One screw closes three fingers in a robot claw; this piece carries its pull from the nut to the fingers. Heights are from the piece's middle plane.

- Nut: body Ø10.2, its flange seating at -4, with three M3 screws on a 16 mm circle at 60°, 180° and 300°.
- Two 8 mm guide rods, held fast, at radius 22.2, at ±90°.
- Fingers at 0°, 120° and 240°: each has a 3 mm cross pin at height 0, which shifts between radius 97 and 99.1. It stands in a fork 10.4 wide.
- The pins go in from above. A hardened jaw, 3 thick and 24.2 long, then closes over each, with M3 screws at radius 81.5 and 91.
- A light cover sits on each arm, on one M3 screw at radius 65.
- Fixed Ø8 posts stand at radius 23, at 60°, 180° and 300°.
- Worst load: 300 N on one finger pin alone.
- Needed: 100 a year.

A single loaded pin bends its arm like a shelf bracket, so the arms are widest at the root: 18 mm, tapering to 9 mm, which leaves 0.7 mm each side in the finger's fork. The plate is 8 mm thick.

From radius 77 outward the top is cut down to 5.5 mm as a seat for the jaw. There 300 N bends the arm with about 145 MPa, and at most about 175 MPa across the first jaw screw's hole. 7075 carries that with ample margin, where 6061 would have much less. It also gives the M3 threads a better hold.

Each pin runs in a slot that is open at the top and the outer end, 3.04 high once the jaw is on. When gripping, the pin bears on the hard jaw and not on the aluminium.

Two lobes, 14 mm wide, hold the guide rods in tight holes. They pass the nearest posts with 0.5 mm to spare. The flat outline is milled from plate.

The part in FreeCAD (millimetres):

```python
"""Yoke. A finger that lands alone takes 300 N of the drive's 500: the arm then bears up to about 175 MPa, and the two rods 300."""

import math
import FreeCAD as App
import Part
from FreeCAD import Vector

CLEAR = {2.5: 2.9, 3: 3.4, 4: 4.5, 5: 5.5, 6: 6.6}
TIGHT = 0.02  # grip on the guide rods
SHUTTER_SCREW_X = 65
NUT_D = 10.2
NUT_PCD = 16
YOKE_T, YOKE_HUB_R, YOKE_ROOT_W, YOKE_ARM_W, YOKE_REACH, YOKE_SLOT, YOKE_PLAY, YOKE_LOBE_W = 8, 14, 18, 9, 101.5, 6.5, 0.04, 14
JAW_L = 24.5
JAW_SCREW_X = (81.5, 91)
ROD_D = 8
ROD_R = 22.2
FINGERS = 3
LINK_PIN = 3


def polar(radius, angle, centre=(0, 0)):
    return centre[0] + radius * math.cos(math.radians(angle)), centre[1] + radius * math.sin(math.radians(angle))


def circle_of(pcd, count, first=0):
    return [polar(pcd / 2, first + 360 * k / count) for k in range(count)]


def drilled(d, depth, x, y):
    return Part.makeCylinder(d / 2, depth, Vector(x, y, YOKE_T / 2 - depth))


ARMS = [360 * k / FINGERS for k in range(FINGERS)]
RODS = circle_of(2 * ROD_R, 2, 90)
JAW_SCREWS, SHUTTER_SCREWS = [polar(x, arm) for arm in ARMS for x in JAW_SCREW_X], [polar(SHUTTER_SCREW_X, arm) for arm in ARMS]
SLOT_HALF = (LINK_PIN + YOKE_PLAY) / 2
NUT_SCREWS = circle_of(NUT_PCD, FINGERS, 180 / FINGERS)
ORIGIN, Z = Vector(0, 0, 0), Vector(0, 0, 1)


def yoke_body():
    wide, slim, base = YOKE_ROOT_W / 2, YOKE_ARM_W / 2, -YOKE_T / 2
    half = [(0, wide), (2 * YOKE_ROOT_W, wide), (YOKE_REACH - JAW_L, slim), (YOKE_REACH, slim)]
    corners = [Vector(x, y, base) for x, y in half + [(x, -y) for x, y in reversed(half)]]
    arm = Part.Face(Part.makePolygon(corners + corners[:1])).extrude(Vector(0, 0, YOKE_T))

    r = YOKE_LOBE_W / 2
    a, b = Vector(r, ROD_R, base), Vector(-r, ROD_R, base)
    c, d = Vector(-r, -ROD_R, base), Vector(r, -ROD_R, base)
    lobes = Part.Wire([
        Part.Arc(a, Vector(0, ROD_R + r, base), b).toShape(),
        Part.LineSegment(b, c).toShape(),
        Part.Arc(c, Vector(0, -ROD_R - r, base), d).toShape(),
        Part.LineSegment(d, a).toShape(),
    ])
    lobes = Part.Face(lobes).extrude(Vector(0, 0, YOKE_T))

    hub = Part.makeCylinder(YOKE_HUB_R, YOKE_T, Vector(0, 0, base))
    return hub.multiFuse([lobes] + [arm.rotated(ORIGIN, Z, angle) for angle in ARMS]).removeSplitter()


yoke = yoke_body()
for length, level in ((JAW_L, SLOT_HALF), (YOKE_SLOT, -SLOT_HALF)):  # the jaw's seat; the lever pin's slot
    box = Part.makeBox(2 * length, 2 * YOKE_ARM_W, YOKE_T, Vector(YOKE_REACH - length, -YOKE_ARM_W, level))
    for angle in ARMS:
        yoke = yoke.cut(box.rotated(ORIGIN, Z, angle))
for d, points in ((NUT_D + 0.1, [(0, 0)]), (ROD_D - TIGHT, RODS), (CLEAR[3], NUT_SCREWS), (3, JAW_SCREWS + SHUTTER_SCREWS)):
    for x, y in points:
        yoke = yoke.cut(drilled(d, YOKE_T, x, y))

result = yoke.removeSplitter()
Part.show(result)
```
